Cross beam of a removable winch frame. Datum: the beam's middle.

- Two 10 mm side plates, with outer faces at ±573 mm, carry its ends.
- The winch cradle has a square sleeve, 82 mm inside, that slides along the beam and is clamped at y = -305 to 190. An M10 locking bolt enters from above at y = -250.
- A battery box is welded on top at y = 270 to 460.
- The rope pulls 20 kN horizontally at y = -50, 205 mm above the beam's axis.
- The ends must accept standard push-in plugs to keep rain out.
- Yearly need: 120.

The rope both bends and twists this beam, and the cradle must slide on it without turning. A square hollow section does all three, so I saw 80 x 80 x 5 mm S355 tube to 1,176 mm. It fits the sleeve with 1 mm a side, and 15 mm stands out beyond each side plate for the weld.

As a plain beam between the plates it sees 20 x 518 x 618 / 1,136 = 5.6 kN m, or about 170 MPa on 33,000 mm³. The rope's height adds 4.1 kN m of twist. Shared by both ends, that is about 40 MPa of shear in the walls.

The only machining is one 11 mm hole for the locking bolt, in the middle of the top wall. For a horizontal pull this is the neutral line, so the hole costs little strength. Standard 80 mm plugs close the ends.

CAD program (CadQuery, mm):

```python
"""Cross tube."""

import cadquery as cq

CROSS = (80, 80, 5)
CROSS_Y = 588
LOCK_EYE_Y = -250


def corner_radius(section):
    return 2 * section[2] if section[2] < 5 else 1.5 * section[2]


def tube(section, half_length):
    """A rectangular hollow section (width, height, wall) about the origin."""
    w, h, wall = section
    outer = cq.Workplane("XY").box(w, 2 * half_length, h).edges("|Y").fillet(corner_radius(section))
    inner = (
        cq.Workplane("XY")
        .box(w - 2 * wall, 2 * half_length, h - 2 * wall)
        .edges("|Y")
        .fillet(corner_radius(section) - wall)
    )
    return outer.cut(inner)


CLEAR = {3: 3.4, 4: 4.5, 5: 5.5, 6: 6.6, 8: 9, 10: 11, 12: 13.5, 16: 17.5, 20: 22}  # clearance holes, ISO 273

result = (
    tube(CROSS, CROSS_Y)
    .copyWorkplane(cq.Workplane("XY", origin=(0, 0, CROSS[1] / 2)))
    .pushPoints([(0, LOCK_EYE_Y)])
    .hole(CLEAR[10], CROSS[2])
)
```
